I need the two posts that hold up the stern deck of a small underwater vehicle. Take the top face of the lower deck as datum. The underside of the stern deck lies 242 mm above it. Both decks are 6 mm aluminium plate with a 9 mm hole on the post's axis, and an M8 x 20 button screw in A4 stainless steel comes through each. If someone hauls the 105 kg vehicle in by its stern deck, each post may see 600 N along its axis, pull or push. It lives in sea water and gets taken apart for service. We build one vehicle a year, so two posts.

The two decks fix the length at 242 mm and the screws fix the threads; what is left to choose is the section. I use 22 mm round bar in 6061-T6, the same metal as the decks, so no galvanic pair arises between them, and anodise it. Round an M8 thread that leaves a 7 mm wall and a broad face for the deck to sit on.

A 20 mm screw through 6 mm of plate engages 14 mm. I tap 16.5 mm deep so that it never bottoms. The stainless screw does form a galvanic pair with the aluminium thread, so it goes in with medium-strength threadlocker, which keeps the sea water out and still lets the screw be undone.

The load hardly matters: 600 N over the threaded section, about 330 mm², is 2 MPa, and a 22 mm bar of this length buckles only above 70 kN. Two pieces are quickly made on a lathe: face to length, break the edges by 0.5 mm, drill and tap both ends.

The model, in CadQuery:

```python
"""Stern standoff."""

import cadquery as cq

PLATE_T = 6
BAR_TOP = 188
LOWER_TOP = BAR_TOP + PLATE_T
UPPER_Z = 442
STANDOFF_D = 22
COARSE = {3: 0.5, 4: 0.7, 5: 0.8, 6: 1, 8: 1.25, 10: 1.5}


def tapped(m, engaged):
    """A blind thread for a screw that goes so far in."""
    pitch = COARSE[m]
    r = (m - pitch) / 2
    depth = engaged + 4.5 * pitch
    tap_depth = engaged + 2 * pitch
    return (
        cq.Workplane("XZ")
        .polyline([
            (0, -1),
            (m / 2, -1),
            (m / 2, tap_depth),
            (r, tap_depth),
            (r, depth),
            (0, depth + 0.6 * r),
        ])
        .close()
        .revolve(360, (0, 0), (0, 1))
    )


BOW_STANDOFF_L = UPPER_Z - LOWER_TOP
STERN_STANDOFF_L = BOW_STANDOFF_L - PLATE_T

hole = tapped(8, 14)

result = (
    cq.Workplane("XY")
    .circle(STANDOFF_D / 2)
    .extrude(STERN_STANDOFF_L)
    .edges("%CIRCLE")
    .chamfer(0.5)
    .cut(hole)
    .cut(hole.mirror("XY", (0, 0, STERN_STANDOFF_L / 2)))
)
```
